Right wall of a cargo drone's fuselage, from the nose seam to the tail. Datum: on the belly below the wing's leading edge; x forward, z up, y from the centre plane, in mm.
- Outside, seen from above: y 102 from x = 32 to −308, 70 at −372, 7.6 at −707.
- Lower edge, flush with the belly: (32, 0), (−308, 0), (−372, 28), (−707, 52).
- The wing rests on it at z = 130, from x = 0 to −370, and must not slide back. The tail deck lies on (−372, 138), (−485, 138), (−698, 95).
- The nose wall butts along (32, 0) to (1, 130).
- Two cross walls, 5 thick, have ears from z = 120 up, centred at x = −157.5 and −297.5.
- An 8 mm dowel crosses square to the centre plane at x = −390, z = 111, and pulls up and forward on this wall with 80 N. A plywood plate round it, 2 thick, 32 long and 50 high, is glued to the dowel and to the wall's inside.
- Ships flat in an 850 × 600 carton. Showers; low mass and cost. 1,200 a year.

The wall bends twice in plan, and it has to ship flat. One sheet of 5 mm foam-core board, die-cut and scored, does both: the user folds it at x = −308 and −372. Unfolded it is about 752 mm long, so it fits the carton without a joint. Plain paper faces go soft in a shower and peel off the foam, and the dowel's plywood plate is glued to the inner one. So the board is ordered with water-resistant kraft faces. It costs a little more than plain board, and is cut, scored and folded in the same way.

The top edge is straight where the wing sits, then steps up 8 mm at x = −372 to the tail deck. That step stops the wing from sliding back.

Two slots 5.2 mm wide, open at the top, take the ears of the cross walls. They set the wall's position without measuring.

The dowel passes the tapering tail at about 10.5 degrees off square. Over 5 mm of board it drifts 0.9 mm, so a round hole would bind. The hole is a slot 9.4 long and 8.2 high: free along the wall, close in height.

The bands pull the dowel up and forward. The board alone would crush under it: 80 N on 8 × 5 mm is 2 MPa, several times what the foam bears. So the plywood plate takes the pull, and spreads it over some 1,500 mm² of glue on the wall, at 0.05 MPa.

The model, in CadQuery:

```python
"""Right side, of foam-core board with water-resistant kraft faces. It is built in place, at negative y: the brief's distances from the centre plane count to the right, the program's y to the left."""

import math
import cadquery as cq

BOARD = 5  # fuselage, ribs, fin and elevons
SLOT_PLAY = 0.2
WING_Z = 130
HALF_W = 102
SHOULDER_X, BAY_END_X, WAIST_X, TAIL_X = 76, -308, -372, -707
WAIST_W = 70
FIN_T = BOARD
PLAN = [(TAIL_X, -FIN_T / 2 - BOARD - 0.1), (WAIST_X, -WAIST_W), (BAY_END_X, -HALF_W), (SHOULDER_X, -HALF_W)]
SEAM_FOOT, SEAM_TOP = 32, 1  # the slanted seam between nose and sides
KEEL = [(TAIL_X, 52), (WAIST_X, 28)]
TAIL_DECK_Z, TAIL_TOP_X = 143 - BOARD, -698
TAIL_DECK = [(TAIL_TOP_X, 100 - BOARD), (-485, TAIL_DECK_Z), (WAIST_X, TAIL_DECK_Z)]
DOWEL_D = 8
REAR_DOWEL = (-390, 111)
CARGO_X, CARGO_L = -80, 150
FORMER_XS = {"cargo": CARGO_X - CARGO_L / 2 - BOARD, "bay": -300}  # rear faces
EAR_Z = 120

TAIL_ANGLE = math.atan2(PLAN[0][1] - PLAN[1][1], WAIST_X - TAIL_X)
TAIL_TAPER = math.tan(TAIL_ANGLE)
TAIL_WALL = cq.Plane(
    origin=(REAR_DOWEL[0], -WAIST_W + (WAIST_X - REAR_DOWEL[0]) * TAIL_TAPER + BOARD / math.cos(TAIL_ANGLE), REAR_DOWEL[1]),
    xDir=(math.cos(TAIL_ANGLE), -math.sin(TAIL_ANGLE), 0),
    normal=(math.sin(TAIL_ANGLE), math.cos(TAIL_ANGLE), 0),
)
SKEW_HOLE = (DOWEL_D + 1.4, DOWEL_D + SLOT_PLAY)  # the rear dowel passes the tapered wall at a slant


def thickened(face):
    """A facet of the board, cut square to its faces."""
    if face.geomType() == "PLANE":
        return cq.Solid.extrudeLinear(face, face.normalAt() * BOARD)
    return cq.Solid.makeSolid(face.thicken(BOARD).Shells()[0])


def make_right_side():
    outline = (
        cq.Workplane("XZ")
        .polyline([*KEEL, (BAY_END_X, 0), (SEAM_FOOT, 0), (SEAM_TOP, WING_Z), (WAIST_X, WING_Z), *TAIL_DECK[::-1]])
        .close()
        .extrude(1.5 * HALF_W)
    )
    ears = (
        cq.Workplane("XZ")
        .pushPoints([(FORMER_XS[name] + BOARD / 2, EAR_Z + WING_Z / 2) for name in ("cargo", "bay")])
        .rect(BOARD + SLOT_PLAY, WING_Z)
        .extrude(2 * HALF_W)
    )
    outline = outline.cut(ears)  # for the formers' ears

    # the space outside the board; folds have an inside radius of one thickness
    outside = (
        cq.Workplane("XY")
        .workplane(offset=-WING_Z)
        .polyline([*PLAN, (SHOULDER_X, -2 * HALF_W), (TAIL_X, -2 * HALF_W)])
        .close()
        .extrude(3 * WING_Z)
        .edges(cq.selectors.NearestToPointSelector((WAIST_X, -WAIST_W, WING_Z / 2)))
        .fillet(BOARD)
        .edges(cq.selectors.NearestToPointSelector((BAY_END_X, -HALF_W, WING_Z / 2)))
        .fillet(2 * BOARD)
    )
    skin = outside.intersect(outline).faces().filter(lambda f: f.normalAt().y > 0.5).vals()
    facets = [thickened(face) for face in skin]
    side = cq.Workplane(obj=facets[0].fuse(*facets[1:]).clean())

    hole = cq.Workplane(TAIL_WALL).center(BOARD / 2 * TAIL_TAPER, 0).slot2D(*SKEW_HOLE).extrude(-BOARD)
    return side.cut(hole)


result = make_right_side()
```
